Each arm of a spraying drone is a carbon tube, 40 mm h9, held at its root between two body plates. Design the piece that holds it. We need 1,200 a year.

Take x outward along the tube's axis, from the inner pair of plate screws.

1. The plates' facing sides are 55 mm apart, with the tube midway. Both are 2 mm thick.
2. Each plate has 5.5 mm holes at x 0 and 33, y ±25. The upper one also has a 3.4 mm hole at x 0, y 0.
3. The tube ends at x -8 and has a 3.2 mm hole in its top at x 0.
4. The rotor pushes up with 159 N at x 737.
5. The tube must slide in from outside, be held without play, and come out for repair with the plates in place.
6. Room: x -8 to 40, 70 mm across.

The rotor's leverage matters more than its thrust. If the tube bears only at the two screw pairs, the outer one takes 159 x 737 / 33 = 3.6 kN. So I put a 10 mm thick frame at each pair and join the two with a 45 mm sleeve. Over 40 x 10 mm the pressure is about 9 MPa.

The clamp is milled from 6061-T6 bar. One pass bores both frames to 40.1 mm, so they are in line, and a 0.5 mm lead-in helps the tube enter. A 1.5 mm slit runs along one side only. There a long M5 screw through the upper plate closes each frame, with clearance above the slit and thread below it. The other side stays whole and has M5 threads 10 mm deep from both faces.

The frames are 55 mm high, so the plates clamp directly onto them. An M3 thread from the top takes a screw into the tube's hole, which stops it from turning or sliding out.

The part in CadQuery (millimetres):

```python
"""Root clamp. Two frames on one sleeve, bored in one pass, which stand between the plates and pass the arm's moment to them as pull and push.

A long screw through each frame draws the slit shut."""

import cadquery as cq

CLEAR = {3: 3.4, 4: 4.5, 5: 5.5}  # clearance holes, ISO 273
TUBE_D = 40
TUBE_SEAT_D = TUBE_D + 0.1  # the slit bores that a tube slides into
CLAMP_T, CLAMP_H, CLAMP_W, CLAMP_CORNER, CLAMP_SLIT = 10, 55, 60, 1, 1.5
CLAMP_SCREW_Y = 25
CLAMP_THREAD_L = 10
CLAMP_SPAN = 33
CLAMP_WAIST_D = 45
LEAD_IN = 0.5

top, r = CLAMP_H / 2, TUBE_SEAT_D / 2
inner, outer = -CLAMP_T / 2, CLAMP_SPAN + CLAMP_T / 2
above = cq.Workplane("XY", origin=(0, 0, top))
below = cq.Workplane("XY", origin=(0, 0, -top))
plate_screws = [(x, -CLAMP_SCREW_Y) for x in (0, CLAMP_SPAN)]
pinch_screws = [(x, CLAMP_SCREW_Y) for x in (0, CLAMP_SPAN)]

frame = cq.Workplane("XY").box(CLAMP_T, CLAMP_W, CLAMP_H).edges("|X").fillet(CLAMP_CORNER)
bore = (
    cq.Workplane("XZ")
    .polyline([(inner, 0), (inner, r), (outer - LEAD_IN, r), (outer, r + LEAD_IN), (outer, 0)])
    .close()
    .revolve(360, (0, 0), (1, 0))
)
slit = cq.Workplane("XY", origin=(inner, 0, 0)).box(outer - inner, CLAMP_W, CLAMP_SLIT, centered=(False, False, True))

clamp = (
    cq.Workplane("YZ")
    .circle(CLAMP_WAIST_D / 2)
    .extrude(CLAMP_SPAN)
    .union(frame)
    .union(frame.translate((CLAMP_SPAN, 0, 0)))
    # M5, for the plates
    .cut(above.pushPoints(plate_screws).circle(5 / 2).extrude(-CLAMP_THREAD_L))
    .cut(below.pushPoints(plate_screws).circle(5 / 2).extrude(CLAMP_THREAD_L))
    .cut(above.pushPoints(pinch_screws).circle(CLEAR[5] / 2).extrude(-top))
    # M5, for the pinch screw from above and the lower plate's from below
    .cut(below.pushPoints(pinch_screws).circle(5 / 2).extrude(top))
    .cut(bore)
    .cut(slit)
    .cut(above.circle(3 / 2).extrude(-top))  # M3 retaining screw
)

result = clamp
```
